- Closes one end of a worm's tube, holds the worm's bearing against thrust and carries a hydraulic motor.
- Datum: the tube's end face, z = 0, outward positive.
- Tube: 82.55 mm bore; end face a lobed oval, 126 x 95 mm, not to be overhung. Four M12 threads at 94 x 42 mm, 23.5 mm deep.
- Bearing: its cup's back face is at z = -20, rounded by 3.3 mm at its outer edge, and must be backed from 68 mm outward. The cage stands out by up to 4 mm.
- Thrust: 193 kN outward.
- Worm: a 40 mm seal track up to z = 12.5, its end at z = 16. Shaft seal 40 x 52 x 7.
- Motor: SAE A, 82.55 mm pilot up to 10 mm long, two M12 screws 106.4 mm apart on the long axis. Its flange face belongs at z = 25 to 30.
- Grease inside, water jets outside.
- 1,200 a year.

The thrust sets the load path. A spigot 20 mm long backs the bearing's cup over a ring from 68 mm to the cup's rounded edge at 76 mm: 193,000 / 900 = 214 N/mm². Four M12 screws of class 12.9 then take 48 kN each.

The part is ductile iron GJS-600, sand cast with 1° of draft, turned on both sides, drilled and milled. Spigot and seal seat are cut in one holding, so the seal runs true to the worm.

The flange is 27 mm thick: 10 mm for the motor's recess and 17 mm behind it. The shaft seal goes in from the inside against a shoulder, so grease pressure can't push it out. A groove in the spigot takes an O-ring of 78 x 2.5 mm. Left bare, the motor's joint would let water jets reach the recess and the back of the shaft seal, which has no lip against them. So the motor's pilot is set in flange sealant all round, afresh each time a motor is fitted.

The screw heads sit in counterbores 12.5 mm deep, under the motor's flange. The screw pattern and the pilot are both given, and only about 1 mm of wall stays between recess and counterbores. It carries no load, but it needs care in casting and machining. Closed counterbores would leave only 0.7 mm to the cast flanks at the top, less than a sand casting's tolerance, and some would break through. So each is milled open through the flank, 18.5 mm wide. Water can get to the screws there, but the spigot's O-ring keeps it from the bearing.

The part in CadQuery (millimetres):

```python
"""Motor adapter."""

import math
import cadquery as cq

FIT = 0.05
CAP_R = 47.5
LOBE_R = 63
FLANK_ANGLE = 22
CUP_D = 82.55
CUP_BACKING = 68
CAGE_ROOM = 4
SHAFT_SEAL_D = 52
SHAFT_SEAL_W = 7
SEAL_STOP_D = 49
SEAL_STOP_T = 1.5
CAP_T, PILOT_D, PILOT_DEPTH, MOTOR_HOLES, MOTOR_TAP = 27, 82.55, 10, 106.4, 12  # the motor's pilot is set in flange sealant
CAP_SCREW_GRID = (94, 42)
CAP_SCREW_CLEAR = 13
CAP_SCREW_BORE = 18.5
CAP_SCREW_SINK = 12.5
SPIGOT_L = 20
SPIGOT_PLAY = 0.06
GROOVE_D = 78.6
GROOVE_W = 3.4
GROOVE_Z = -3.3


def turned(section):
    """The ring or shaft that a section of (r, z) corners sweeps about z."""
    return cq.Workplane("XZ").polyline(section).close().revolve(360, (0, 0), (0, 1))


def cap_outline(waist=CAP_R):
    """The lobed outline of the tubes' ends and their caps, long along x."""
    normal = math.radians(90 - FLANK_ANGLE)
    corner = normal - math.acos(waist / LOBE_R)
    tx, ty = waist * math.cos(normal), waist * math.sin(normal)
    cx, cy = LOBE_R * math.cos(corner), LOBE_R * math.sin(corner)
    return (
        cq.Workplane("XY")
        .moveTo(cx, -cy)
        .threePointArc((LOBE_R, 0), (cx, cy))
        .lineTo(tx, ty)
        .threePointArc((0, waist), (-tx, ty))
        .lineTo(-cx, cy)
        .threePointArc((-LOBE_R, 0), (-cx, -cy))
        .lineTo(-tx, -ty)
        .threePointArc((0, -waist), (tx, -ty))
        .close()
    )


def cap_bore(spigot_l):
    """From the spigot's end: room for the bearing's cage, a cone that leads the seal in, its seat, and the shoulder that stops it."""
    stop = CAP_T - PILOT_DEPTH - SEAL_STOP_T
    return [(CUP_BACKING / 2, -spigot_l), (CUP_BACKING / 2, CAGE_ROOM - spigot_l), (SHAFT_SEAL_D / 2 + 2, CAGE_ROOM - spigot_l),
            (SHAFT_SEAL_D / 2, stop - SHAFT_SEAL_W - 2), (SHAFT_SEAL_D / 2, stop), (SEAL_STOP_D / 2, stop), (SEAL_STOP_D / 2, CAP_T - PILOT_DEPTH)]


def counterbores():
    """Room for the screws' heads, open through the flanks, where a closed wall would be thinner than the casting's tolerance."""
    normal = math.radians(90 - FLANK_ANGLE)
    x = (CAP_SCREW_GRID[0] + CAP_SCREW_BORE * math.cos(normal)) / 2
    y = (CAP_SCREW_GRID[1] + CAP_SCREW_BORE * math.sin(normal)) / 2
    return (
        cq.Workplane("XY", origin=(0, 0, CAP_T - CAP_SCREW_SINK))
        .pushPoints([(x, y), (-x, -y)])
        .slot2D(2 * CAP_SCREW_BORE, CAP_SCREW_BORE, 90 - FLANK_ANGLE)
        .pushPoints([(x, -y), (-x, y)])
        .slot2D(2 * CAP_SCREW_BORE, CAP_SCREW_BORE, FLANK_ANGLE - 90)
        .extrude(CAP_SCREW_SINK)
    )


def cap_body(spigot_l, recess_d):
    """Flange, spigot with its O-ring groove, seal bore, recess and screw holes."""
    spigot, floor = (CUP_D - SPIGOT_PLAY) / 2, CAP_T - PILOT_DEPTH
    return (
        cap_outline()
        .extrude(CAP_T, taper=1)
        .union(turned([(0, 0), (spigot, 0), *[(r, GROOVE_Z + side * GROOVE_W / 2) for r, side in ((spigot, 1), (GROOVE_D / 2, 1), (GROOVE_D / 2, -1), (spigot, -1))],
                       (spigot, 0.5 - spigot_l), (spigot - 0.5, -spigot_l), (0, -spigot_l)]))
        .cut(turned([(0, -spigot_l), *cap_bore(spigot_l), (recess_d / 2, floor), (recess_d / 2, CAP_T - 0.5), (recess_d / 2 + 0.5, CAP_T), (0, CAP_T)]))
        .copyWorkplane(cq.Workplane("XY", origin=(0, 0, CAP_T)))
        .rarray(*CAP_SCREW_GRID, 2, 2)
        .hole(CAP_SCREW_CLEAR, CAP_T)
        .cut(counterbores())
    )


result = (
    cap_body(SPIGOT_L, PILOT_D + FIT)
    .copyWorkplane(cq.Workplane("XY", origin=(0, 0, CAP_T)))
    .pushPoints([(MOTOR_HOLES / 2, 0), (-MOTOR_HOLES / 2, 0)])
    .hole(MOTOR_TAP, CAP_T)
)
```
